Four of these give a foam-filled float something firm to screw into: 400 a year.

Each stands upright on the float's inner floor, z = 0, and the deck skin lies on its top at z = 36.1. Foam surrounds it and will be bored to suit; it is bonded to foam, floor and deck. The four stand on a 90 mm circle round a 68 mm tube, so anything beyond 22 mm across would touch the tube.

From above comes an M6 stud whose thread reaches 13.1 mm below the deck's underside. It has to clamp the deck down on your part. In the worst case a stud pulls with 15 N and pushes sideways with 22 N. Water may creep down the stud's thread, but must get no further. 0 to 45 °C.

Foam would tear under a screw, so each stud gets a solid pillar. PVC does not corrode, bonds well and turns quickly from rod.

The pillar is 36.1 mm long, exactly the space between floor and deck. The stud therefore clamps the deck against something solid and not against foam. At 16 mm diameter there are 5 mm of plastic round the M6 thread, and about 1,800 mm² of side to bond, far more than 15 N of pull needs.

The thread is 16 mm deep for a stud that enters 13.1 mm, so the stud cannot bottom before it clamps. The drilling stops at 20 mm. Another 14.6 mm of solid plastic stay below its point, so water in the thread cannot reach the floor joint. Both ends have 0.5 mm chamfers to enter the foam.

The model, in FreeCAD:

```python
"""Hard point."""

import FreeCAD as App
import Part
from FreeCAD import Vector

FLOAT_H = 38
DECK_T = 0.9  # formed from 1 mm sheet
HULL_WALL = 1  # formed from 2 mm sheet; a floor up to 1.8 thick only lifts pillar and deck together
GLUE_LINE = 0.15  # under and over the core
CORE_H = FLOAT_H - DECK_T - HULL_WALL - 2 * GLUE_LINE
HARD_POINT_H = CORE_H + 2 * GLUE_LINE  # it stands on the hull's floor, and the stud clamps the deck on it
HARD_POINT_D, HARD_POINT_THREAD, HARD_POINT_DRILL = 16, 16, 20
TAP_DRILL = {4: 3.3, 6: 5}
LEAD_IN = 0.5


def tapped_hole(size, thread, drill, mouth):
    """Blind tapped hole with its countersink and drill point, running down from mouth."""
    core = TAP_DRILL[size] / 2
    tip = 0.6 * core
    hole = Part.makeCylinder(core, drill, Vector(0, 0, mouth - drill))
    return hole.multiFuse([
        Part.makeCylinder(size / 2, thread, Vector(0, 0, mouth - thread)),
        Part.makeCone(size / 2, size / 2 + 0.2, 0.2, Vector(0, 0, mouth - 0.2)),
        Part.makeCone(0, core, tip, Vector(0, 0, mouth - drill - tip)),
    ]).removeSplitter()


point = Part.makeCylinder(HARD_POINT_D / 2, HARD_POINT_H)
point = point.makeChamfer(LEAD_IN, [e for e in point.Edges if isinstance(e.Curve, Part.Circle)])
point = point.cut(tapped_hole(6, HARD_POINT_THREAD, HARD_POINT_DRILL, HARD_POINT_H))

result = point.removeSplitter()
Part.show(result)
```
